The delivery port of our lubrication pump needs a closing piece that also connects the riser tube and shuts the check valve in. Take the port's face as datum. The port is M10x1, 8 mm deep, and seals on a copper washer 10 x 14 x 1 mm. Inside slides a spool whose end ring, 6 mm inside and 7.4 mm outside, must stop 7 mm below the face. A 5 mm ball rests in the spool on a 3 mm seat, 12 mm below the face, and lifts outwards. Its spring, 3.9 mm outside and 3.3 mm inside, needs support level with the face. The 4 mm riser has a double-cone ferrule and M8x1 nut for a DIN 3854 port 12.5 mm deep; its end stops 1.5 mm outside the face. Mineral oil passes at 0.5 L/min and 2.0 MPa, 2.5 MPa at worst. Yearly need: 3,000.

One piece has to seal the port, stop the spool, back the spring and hold the tube. It is turned from 14 mm hexagon brass, so the spanner flats need no milling.

The M10x1 nipple is 8 mm long. With the 1 mm washer under the hexagon, its end lies 7 mm inside the port, where the spool must stop. The hexagon is 13 mm long, which puts the end of the 12.5 mm tube port where the riser stops.

The spring sits in a 4.2 mm pocket, on the ledge round a 3 mm oil hole. The first 4.5 mm of the nipple is opened to 6 mm. Round the 5 mm ball that leaves 8.6 mm², more than the 7.1 mm² of the hole, so a lifted ball does not choke the flow. The cone at the end of this bore leads the spring into its pocket.

At 2.5 MPa the oil pulls with 2.5 x 78.5 mm² = 196 N. Over the 32 mm² left at the thread that is 6 MPa, which is little for brass.

The part in CadQuery (millimetres):

```python
"""Check union. z = 0 is the underside of the hexagon, 1 mm outside the port's face; +z points out of the port."""

from math import cos, radians, tan
import cadquery as cq

HEX_FACE = 0.96
SEAT_D = 3
NIPPLE_L = 8
UNION_L = 13
POCKET_D = 4.2
POCKET_L = 7
BALL_ROOM = (6, 4.5)
TUBE_D = 4
TUBE_IN = 12.5
CONE_AT = 8.5
FITTING_AF = 14


def lean(height, angle):
    return abs(height) * tan(radians(angle))


def turned(*profile):
    return cq.Workplane("XZ").polyline(profile).close().revolve(360, (0, 0), (0, 1))


def hex_head(af, height):
    """A hexagon on z = 0 with both ends chamfered."""
    r, edge = HEX_FACE * af / 2, af / 8
    return (
        cq.Workplane("XY")
        .polygon(6, af / cos(radians(30)))
        .extrude(height)
        .intersect(turned((0, 0), (r, 0), (r + edge, edge / 2), (r + edge, height - edge / 2), (r, height), (0, height)))
    )


def bore(d, z0, z1, taper=0):
    return turned((0, z0), (d / 2, z0), (d / 2 - lean(z1 - z0, taper), z1), (0, z1))


def drilled(d, z0, z1):
    return turned((0, z0), (d / 2, z0), (d / 2, z1), (0, z1 + (0.18 if z1 > z0 else -0.18) * d))


def nipple(d, length):
    """A thread of pitch 1 under z = 0, with its relief and chamfer."""
    r = d / 2
    return turned((0, 0), (r - 0.75, 0), (r - 0.75, -2), (r, -2), (r, 0.75 - length), (r - 0.75, -length), (0, -length))


def tube_port(tube=TUBE_D):
    """A double-cone port under z = 0, after DIN 3854: thread (tube + 4) x 1, 60 degree seat, socket."""
    seat = -CONE_AT
    return (
        bore(tube + 4, 0, seat + 1.5)
        .union(bore(tube + 3, 0, seat))
        .union(bore(tube + 1.8, seat, seat - 2, 30))
        .union(bore(tube + 0.1, 0, -TUBE_IN))
    )


result = (
    hex_head(FITTING_AF, UNION_L)
    .union(nipple(10, NIPPLE_L))
    .cut(bore(SEAT_D, -NIPPLE_L, UNION_L))
    .cut(bore(POCKET_D, -NIPPLE_L, POCKET_L - NIPPLE_L))
    .cut(drilled(BALL_ROOM[0], -NIPPLE_L, BALL_ROOM[1] - NIPPLE_L))  # oil passes the ball however far it lifts, and the cone leads the spring in
    .cut(tube_port().translate((0, 0, UNION_L)))
)
```
